- Passes a motor's torque to the hollow input shaft of a robot's first-joint reducer, with cables running up through the middle.
- Datum: the input shaft's end face, z up.
- Shaft: 72 mm spigot, 5 mm high; six M5 threads, 10 mm deep, on a 96 mm circle.
- Pinion: 28 teeth, module 2, 120 mm away, its teeth from z = −1 to 19.
- Support bearing 80 × 100 × 10 mm with C3 play, its lower face at z = 17.5.
- A fixed 60 mm tube passes through.
- Housing: 195 mm bore, ceiling at z = 16.5 outside the bearing.
- Peak 47 N m at up to 890 rpm, in grease.
- Gear teeth cannot be ground here.
- 120 a year.

A centre distance of 120 mm at module 2 leaves 92 teeth for this wheel. The tips reach 188 mm, inside the 195 mm bore.

The teeth are 14 mm wide, so the pinion overlaps them on both sides. Peak tooth force is 47 / 0.092 ≈ 510 N, or roughly 45 MPa at the root, which is light. Case-hardened 16MnCr5 is there for wear. The teeth stay as hobbed and hardened, thinned by 0.08 mm for backlash.

The hub rises in two steps: an 85 mm shoulder up to z = 17.5, then a seat of 80.025 mm for a press fit in the bearing. Seat and 72 mm bore are ground in one chucking after hardening, with the wheel held by pins in its tooth gaps, so the unground teeth run true to the shaft and the bearing.

Six M5 heads sink into counterbores 5.5 mm deep and stay below the 14 mm face, clear of the ceiling.

The model, in CadQuery:

```python
"""Centre gear."""

import math
import cadquery as cq

CLEAR = {3: 3.4, 4: 4.5, 5: 5.5, 6: 6.6, 8: 9, 10: 11, 12: 13.5, 16: 17.5}  # clearance holes
LEAD_IN = 0.8


def circle(pcd, count, start=0):
    return [(pcd / 2 * math.cos(a), pcd / 2 * math.sin(a)) for a in (math.radians(start + 360 * k / count) for k in range(count))]


GEAR_BEARING_D, GEAR_BEARING_W, GEAR_BEARING_PRESS = 80, 10, 0.025
J1_GEAR_BOLTS = circle(96, 6)
GEAR_MODULE = 2
J1_GEAR_TEETH = 92
GEAR_BACKLASH = 0.08
J1_GEAR_W, J1_GEAR_BORE, J1_GEAR_SHOULDER_D, J1_GEAR_SHOULDER_Z, J1_GEAR_BOLT_Z, J1_GEAR_SINK_D = 14, 72, 85, 17.5, 8.5, 9.5
J1_GEAR_H, J1_GEAR_FILLET = J1_GEAR_SHOULDER_Z + GEAR_BEARING_W, 0.6


def involute(teeth, pitch_r, module, backlash, pressure=20):
    """The outline of a gear with a tooth on +x."""
    base, root, tip = pitch_r * math.cos(math.radians(pressure)), pitch_r - 1.25 * module, pitch_r + module
    unrolled = lambda r: math.tan(a := math.acos(min(base / r, 1))) - a
    flank = lambda r: math.pi / (2 * teeth) - backlash / (2 * pitch_r) + unrolled(pitch_r) - unrolled(r)
    foot = max(base, pitch_r - module)
    gap = math.pi / teeth
    side = [(root, (2 * flank(foot) + gap) / 3), *((r, flank(r)) for r in (foot, (foot + tip) / 2, tip))]
    outline = cq.Workplane("XY")
    for k in range(teeth):
        at = lambda r, a: (r * math.cos(2 * k * gap + a), r * math.sin(2 * k * gap + a))
        up, down = [at(r, -a) for r, a in side], [at(r, a) for r, a in side[::-1]]
        outline = outline.lineTo(*up[0]) if k else outline.moveTo(*up[0])
        outline = (
            outline.lineTo(*up[1])
            .threePointArc(up[2], up[3])
            .threePointArc(at(tip, 0), down[0])
            .threePointArc(down[1], down[2])
            .lineTo(*down[3])
        )
    return outline.close()


gear = (
    involute(J1_GEAR_TEETH, GEAR_MODULE * J1_GEAR_TEETH / 2, GEAR_MODULE, GEAR_BACKLASH)
    .extrude(J1_GEAR_W)
    .union(cq.Workplane("XY").circle(J1_GEAR_SHOULDER_D / 2).extrude(J1_GEAR_SHOULDER_Z))
    .edges(cq.selectors.NearestToPointSelector((0, 0, J1_GEAR_W)))
    .fillet(J1_GEAR_FILLET)
    .union(cq.Workplane("XY").circle((GEAR_BEARING_D + GEAR_BEARING_PRESS) / 2).extrude(J1_GEAR_H))
    .faces(">Z")
    .edges()
    .chamfer(LEAD_IN)
)

# the bore, with its lead-in underneath
gear = (
    gear.faces(">Z")
    .workplane()
    .hole(J1_GEAR_BORE)
    .faces("<Z")
    .edges(cq.selectors.NearestToPointSelector((0, 0, 0)))
    .chamfer(LEAD_IN)
)

gear = (
    gear.copyWorkplane(cq.Workplane("XY", origin=(0, 0, J1_GEAR_W)))
    .pushPoints(J1_GEAR_BOLTS)
    .cboreHole(CLEAR[5], J1_GEAR_SINK_D, J1_GEAR_W - J1_GEAR_BOLT_Z)
)

result = gear
```
